Lower box of a drone's removable battery. Datum: mid-plane, underside, and the connector's centre; y aft, z up.

Guide ribs in the bay leave 97.8 × 228.6 mm at the floor (y −16.3 to 212.3), growing to 99.8 × 230.6 at z 96. A rib at x −36, 4 mm wide, stands in from the rear to y 206 and up to z 95; it must refuse a reversed pack.

Inside goes a block of 3.64 kg of lithium cells between two plates, outer faces at x ±36.5, y −10 to 201, bonded in. The connector, 29.8 × 13.8 mm, looks down through the floor and is held by two 2.2 mm screws at x ±21, z 9; its flange, 36 × 18 mm, is bonded to the floor inside. A pressure vent, 12 mm across, sticks over a hole at (0, 201). The lid is welded on at z 107.

A hard landing doubles the weight. The pack is swapped daily and must be flame-retardant and rain-tight. 10,000 a year.

The cells decide the material: flame-retardant polycarbonate, which is tough and can be welded to a lid. A deep box is a simple moulding with its sprue in the middle of the floor.

The walls are 2 mm thick and lean by 0.6°. That is their draft, and it follows the bay's ribs, so the pack keeps about 0.4 mm of play all the way down. The lower edges are rounded by 2.5 mm.

In the rear wall a groove 7.2 mm wide passes the off-centre rib. Turned round, the pack has no groove there and stays out.

The cell block is narrower than the box. Ten ribs inside locate its plates, six at the sides and four at the ends, with 0.2 mm of play. Their tops are cut back to lead the block in. Two bosses take the connector's screws. Its flange laps the opening by 2 mm or more all round, and the bond there keeps the rain out. Round the upper rim a step, half the wall wide and 2 mm deep, receives the lid for welding.

The part in FreeCAD (millimetres):

```python
"""Battery case. The origin lies on the mid-plane, 3 mm below the underside and 119 mm aft of the connector's centre."""

import math
import FreeCAD as App
import Part
from FreeCAD import Vector

DRAFT = 1.0
PILOT = {2.2: 1.7, 2.9: 2.3}  # pilot holes of the thread-forming screws
BAY_DRAFT = 0.6
PACK_W = 49.6
PACK_FRONT = -136
PACK_REAR = 94
PACK_BOTTOM = 3
PACK_SEAM = 110
PACK_WALL = 2
KEY_RIB_X, KEY_RIB_Y, KEY_RIB_TOP = -36, 87, 98  # refuses a reversed pack
PLUG_Y = -119
PLUG_SIZE = (28, 12)
PLUG_EARS = (-21, 21)
PLUG_EAR_Z = 12
HOLDER_X = (33, 36.5)
HOLDER_Y = (-129, 82)
HOLDER_PLAY = 0.2
PACK_VENT = (0, 82)


def tan(degrees):
    return math.tan(math.radians(degrees))


def box_plan(x0, x1, y0, y1, r=0):
    return (x0, x1, y0, y1, r)


def centred(w, h, r=0, at=(0, 0)):
    return box_plan(at[0] - w / 2, at[0] + w / 2, at[1] - h / 2, at[1] + h / 2, r)


def inset(outline, by):
    x0, x1, y0, y1, r = outline
    return box_plan(x0 + by, x1 - by, y0 + by, y1 - by, r and max(r - by, 0.3))


def ring(outline, z=0):
    x0, x1, y0, y1, r = outline
    if not r:
        return Part.makePolygon([Vector(x0, y0, z), Vector(x1, y0, z), Vector(x1, y1, z), Vector(x0, y1, z), Vector(x0, y0, z)])
    arcs = []
    for x, y, start in ((x0 + r, y0 + r, 180), (x1 - r, y0 + r, 270), (x1 - r, y1 - r, 0), (x0 + r, y1 - r, 90)):
        angles = [math.radians(start + turn) for turn in (0, 45, 90)]
        arcs.append([Vector(x + r * math.cos(a), y + r * math.sin(a), z) for a in angles])
    edges = []
    for arc, following in zip(arcs, arcs[1:] + arcs[:1]):
        edges.append(Part.Arc(*arc).toShape())
        edges.append(Part.LineSegment(arc[2], following[0]).toShape())
    return Part.Wire(edges)


def stack(*levels):
    """A solid ruled through (outline, z) levels."""
    return Part.makeLoft([ring(outline, z) for outline, z in levels], True, True)


def prism(outline, z0, z1, draft=0):
    """The outline at z0, narrowing by the draft toward z1."""
    if not draft:
        return Part.Face(ring(outline, z0)).extrude(Vector(0, 0, z1 - z0))
    return stack((outline, z0), (inset(outline, abs(z1 - z0) * tan(draft)), z1))


def peg(d, z0, z1, draft=0, at=(0, 0)):
    """A round boss or hole of diameter d at z0, narrowing by the draft toward z1."""
    foot, way, h = Vector(at[0], at[1], z0), Vector(0, 0, 1 if z1 > z0 else -1), abs(z1 - z0)
    if draft:
        return Part.makeCone(d / 2, d / 2 - h * tan(draft), h, foot, way)
    return Part.makeCylinder(d / 2, h, foot, way)


def case_body(wall=0):
    return prism(inset(box_plan(-PACK_W, PACK_W, PACK_FRONT, PACK_REAR, 5), wall), PACK_SEAM, PACK_BOTTOM + wall, BAY_DRAFT)


def weld_step(wall, depth, draft=DRAFT):
    return prism(inset(box_plan(-PACK_W, PACK_W, PACK_FRONT, PACK_REAR, 5), wall), PACK_SEAM, PACK_SEAM - depth, draft)


def key_groove(wall=0):
    return prism(inset(box_plan(KEY_RIB_X - 3.6, KEY_RIB_X + 3.6, KEY_RIB_Y - 1.2, PACK_REAR + 9), -wall), 0, KEY_RIB_TOP + 3 + wall, BAY_DRAFT)


def cell_ribs():
    """They locate the plates of the cell block sideways and lengthways, and lead it in."""
    def rib(x, y, angle, reach):
        shape = stack(*((box_plan(-t, t, off, reach), z) for t, off, z in ((1, 0, PACK_BOTTOM + 1), (0.55, 0.45, 54), (0.5, 2.5, 60))))
        shape.Placement = App.Placement(Vector(x, y, 0), App.Rotation(Vector(0, 0, 1), angle))
        return shape

    middle = sum(HOLDER_X) / 2
    sides = [rib(s * (HOLDER_X[1] + HOLDER_PLAY), y, -s * 90, 14) for s in (1, -1) for y in (-105, -25, 55)]
    return sides + [rib(s * middle, y + t * HOLDER_PLAY, 90 - 90 * t, 12) for s in (1, -1) for y, t in zip(HOLDER_Y, (-1, 1))]


case = case_body()
case = case.makeFillet(2.5, [e for e in case.Edges if e.CenterOfMass.z < PACK_BOTTOM + 0.01])
case = case.cut(case_body(PACK_WALL).cut(key_groove(PACK_WALL)))
case = case.cut(weld_step(PACK_WALL / 2, 2))
for rib in cell_ribs():
    case = case.fuse(rib.common(case_body(PACK_WALL / 2)))
case = case.cut(key_groove())
for x in PLUG_EARS:
    case = case.fuse(peg(5.6, PACK_BOTTOM + 1, PLUG_EAR_Z, DRAFT, (x, PLUG_Y)))
    case = case.cut(peg(PILOT[2.2], PLUG_EAR_Z, PACK_BOTTOM + PACK_WALL + 1, 0.5, (x, PLUG_Y)))
case = case.cut(prism(centred(PLUG_SIZE[0] + 2, PLUG_SIZE[1] + 2, 2.5, (0, PLUG_Y)), PACK_BOTTOM - 1, PACK_BOTTOM + 3))
case = case.cut(peg(6, PACK_BOTTOM - 1, PACK_BOTTOM + 3, 0, PACK_VENT))

result = case
Part.show(result)
```
